All the power electrics of a 24 V vehicle sit on one plate, which also closes their bay from the battery below. It must slide out sideways for service.

Datum: centre of the bay. Steel bulkheads stand at x = ±328, each with a 30 mm ledge to rest on, tapped M5 at x = ±310, y = ±385. The side skins are at y = ±539.8; gaps must stay under 2.5 mm for IP30. The battery leaves 20 mm free under the plate. It carries about 9 kg: four drives (feet 164 × 90, M5) that lose some 40 W each, two contactors, a fuse holder, two relays, a converter, two busbars on M6 insulators and a circuit board on pressed-in 4.2 mm standoffs at 150 × 90. Two 15 mm battery leads come up from below, behind the battery, which ends at y = 84; they pass through a bought foam cable entry for a 70 × 70 mm opening, which trims the edge and is pierced for each lead on fitting. Thirty a year.

Heat and access settle the material. Aluminium 5052 spreads the drives' 160 W over the whole plate: 1.4 m² of surface at 5 W/m²K gives a rise of about 23 K, still to be measured.

At 652 × 1,076 mm it leaves 2 mm to each bulkhead and 1.8 mm to each skin, inside the IP30 limit, and it still slides out.

I make it 6 mm thick. Over the 596 mm between the ledges it sags about 0.4 mm under its own 11 kg and the equipment. It is also deep enough for M5 and M6 threads, so units screw on from above and no nuts hang towards the battery.

The drives sit two by two at x = ±205, y = ±150, which spreads their heat. A 70 × 70 mm window at x = 125, y = 385 passes both leads well behind the battery. The foam entry must be in it: open, the window would break the 2.5 mm limit and its edge could chafe the leads. The plate is laser cut, then tapped, with four 5.5 mm holes to the ledges.

The model, in build123d:

```python
"""Electrical plate."""

from functools import cache
from build123d import *

def corners(x, y):
    return [(a * x, b * y) for a in (-1, 1) for b in (-1, 1)]


CLEAR = {3: 3.4, 4: 4.5, 5: 5.5, 6: 6.6, 8: 9, 10: 11, 12: 13.5, 16: 17.5}  # ISO 273 clearance holes
INNER_X = 328
LEDGE_L = 1076
PLATE, PLATE_T = (2 * INNER_X - 4, LEDGE_L), 6  # it spreads the heat of the drives
PLATE_SCREWS = corners(INNER_X - 18, 385)
DRIVE_AT, DRIVE_FEET = corners(205, 150), corners(82, 45)
CONTACTOR_AT, CONTACTOR_FEET = [(-48, 125), (48, 125)], [(0, -40), (0, 40)]
FUSE_AT, FUSE_FEET = (0, 240), [(-62, 0), (62, 0)]
PRECHARGE_AT, BRAKE_RELAY_AT, RELAY_FEET = (-55, -232), (55, -232), [(-44, 0), (44, 0)]
CONVERTER_AT, CONVERTER_FEET = (-215, 0), corners(72, 35)
BAR_X = 45
BAR_Y = -80
BAR_POSTS = (-110, 110)
BOARD_AT = (215, 0)
BOARD_HOLES = corners(75, 45)
STANDOFF_D = 4.2
LEAD_WAY_AT = (125, 385)
LEAD_WAY = (70, 70)


def rod(d, z0, z1, at=((0, 0),), mode=Mode.ADD):
    """Round bosses along z."""
    with Locations(*[(x, y, min(z0, z1)) for x, y in at]):
        Cylinder(d / 2, abs(z1 - z0), align=(Align.CENTER, Align.CENTER, Align.MIN), mode=mode)


def bore(d, z0, z1, at=((0, 0),)):
    rod(d, z0, z1, at, Mode.SUBTRACT)


def pad(shape, z0, z1, at=((0, 0),), mode=Mode.ADD):
    """A rounded rectangle (width, depth, corner radius), raised along z."""
    with BuildSketch(Plane.XY.offset(z0)) as outline:
        with Locations(*at):
            RectangleRounded(*shape) if len(shape) == 3 else Rectangle(*shape)
    extrude(outline.sketch, amount=z1 - z0, mode=mode)


def pocket(shape, z0, z1, at=((0, 0),)):
    pad(shape, z0, z1, at, Mode.SUBTRACT)


def plan_of(places, points):
    return [tuple((at * Pos(*p)).position)[:2] for at in places for p in points]


def plate_screws():
    """Where the units are screwed to the electrical plate."""
    units = [(DRIVE_AT, DRIVE_FEET), (CONTACTOR_AT, CONTACTOR_FEET), ([FUSE_AT], FUSE_FEET), ([PRECHARGE_AT, BRAKE_RELAY_AT], RELAY_FEET), ([CONVERTER_AT], CONVERTER_FEET)]
    return [(x + u, y + v) for places, feet in units for x, y in places for u, v in feet]


@cache
def make_electrical_plate():
    with BuildPart() as plate:
        pad((*PLATE, 5), 0, PLATE_T)
        bore(CLEAR[5], 0, PLATE_T, PLATE_SCREWS)
        bore(5, 0, PLATE_T, plate_screws())
        bore(6, 0, PLATE_T, [(x, BAR_Y + y) for x in (-BAR_X, BAR_X) for y in BAR_POSTS])
        bore(STANDOFF_D, 0, PLATE_T, plan_of([Pos(*BOARD_AT)], BOARD_HOLES))
        pocket((*LEAD_WAY, 15), 0, PLATE_T, [LEAD_WAY_AT])
    return plate.part


result = make_electrical_plate()
```
